Grit on the tracks of a window cleaning robot would scratch the pane. At both ends of both tracks, a scraper takes it off the tread. The same piece must fit all four places. Datum: its fixing hole's axis on the glass, y away from the track, z up, x toward the robot's outside.

- Chassis: a 1.75 mm blind hole from z 5.5 up, in a recess from x -13.7 to 15.7 and y -3.4 to 5.4, with its ceiling at z 5.5. The chassis ends at x 14.5 and y 3.4, so the recess is open on those two sides. The floor round it has its underside at z 3.5.
- Track opening: from y -7.8 inward, x -12.5 to 10.
- Belt: x -10.3 to 7.7, turning about an axle at z 20.5. Its tread comes nearest at y -12.05, at the axle's height.
- Must not touch the belt; at least 1.5 mm clear of the glass.
- Jammed grit can push it up or down with 33 N.
- Wet; replaceable; 200,000 a year.

The tread moves straight up or down where it comes nearest, so that is where the blade should meet the dirt. The blade rises to the axle's height and stands about 0.6 mm off the tread there. Its far side is bevelled to a narrow edge.

A strip of 27 x 6.4 mm sits in the recess, 0.2 mm from the wall on the track's side, which keeps the piece from turning more than 1.6 degrees on its single screw, whose play is counted in. The screw's head is sunk. A tongue 26 mm wide and 1.7 mm thick passes under the chassis floor to the blade, 1.7 mm above the glass.

Since one piece serves both sides, it is symmetrical, while the belt lies 1.3 mm off the screw's axis. The blade is 18.6 mm wide, which clears the opening by 0.7 mm but leaves about 1 mm of the belt's inner edge unscraped.

I mould it in PBT with 30% glass fibre, which is stiff and takes up hardly any water. Acetal would be tougher and kinder to glass, but jammed grit rules it out: in a tongue 1.2 mm thick and as wide as the blade, 33 N at 8.3 mm would cause 61 MPa, close to yield. It would also be too limp: with acetal's 2800 MPa, a push down of 33 N would tilt the tongue's end by 8 degrees and lean the blade's top 2.6 mm toward a belt that is 0.6 mm away, so it would touch from some 7 N. The tongue's end would sink 0.85 mm, from 2.2 to 1.35 mm above the glass. Even with the thicker and wider tongue drawn here, the top of an acetal blade would lean 0.84 mm.

Even at 6000 MPa, across the fibres, 33 N tilts the PBT tongue by only 1 degree, at 22 MPa, and its end stays 1.6 mm off the glass. With the blade's own bending, its top leans 0.39 mm. The screw's play of 0.15 mm in its hole can leave 0.43 mm to the belt, and only 0.39 mm at one end of the blade if the piece also turns. So push the piece away from the belt while tightening the screw: that leaves at least 0.47 mm, however it turns. This is also why the tongue is wider than the blade: at 18.6 mm, the top would lean 0.51 mm.

The part in build123d (millimetres):

```python
"""Scraper, moulded in PBT with 30% glass fibre."""

from build123d import *

DRAFT = 0.6  # degrees, on the blade
CUT = Mode.SUBTRACT
SMALL_CLEAR = 2.5
FLOOR_Z = 3.5
FLOOR_TOP = 5.5
SCRAPER_Y = 66.3
SCRAPER_W = 27
SCRAPER_L = 6.4
SCRAPER_Z = 1.7
SCRAPER_SEAT = 4.2
BELT_W = 18
BELT_PITCH = 5
BELT_TEETH = 50
WHEEL_TEETH = 23
AXLE_H = 20.5
AXLE = (BELT_TEETH - WHEEL_TEETH) * BELT_PITCH / 4


def rod(d, z0, z1, mode=Mode.ADD):
    """A plain cylinder between two heights, at each of the current locations."""
    with Locations((0, 0, (z0 + z1) / 2)):
        Cylinder(d / 2, abs(z1 - z0), mode=mode)


def slab(w, l, z0, z1, r=0, at=(0, 0), draft=0, mode=Mode.ADD):
    """A block, w by l at z0, with corner radius r, that narrows toward z1 by the draft."""
    with BuildSketch() as outline:
        with Locations(at):
            RectangleRounded(w, l, r) if r else Rectangle(w, l)
    block = extrude(outline.sketch, amount=abs(z1 - z0), taper=draft, mode=Mode.PRIVATE)
    add(Pos(0, 0, z0) * (block if z1 > z0 else block.mirror(Plane.XY)), mode=mode)


edge = AXLE + AXLE_H + 0.4 - SCRAPER_Y
with BuildPart() as scraper:
    slab(SCRAPER_W, SCRAPER_L, FLOOR_TOP, SCRAPER_Z + 0.4, r=1)
    slab(SCRAPER_W - 6, SCRAPER_L - 1, SCRAPER_Z, FLOOR_Z, r=1)
    slab(SCRAPER_W - 1, -edge, SCRAPER_Z, FLOOR_Z - 0.1, at=(0, edge / 2))  # tongue, wider than the blade to keep it off the belt
    slab(BELT_W + 0.6, 1.8, FLOOR_Z - 0.1, AXLE_H, at=(0, edge + 0.9), draft=DRAFT)
    chamfer(scraper.edges().group_by(Axis.Z)[-1].sort_by(Axis.Y)[-1], 0.9)
    rod(4.5, SCRAPER_Z, SCRAPER_SEAT, CUT)
    rod(SMALL_CLEAR, SCRAPER_Z, FLOOR_TOP, CUT)

result = scraper.part
```
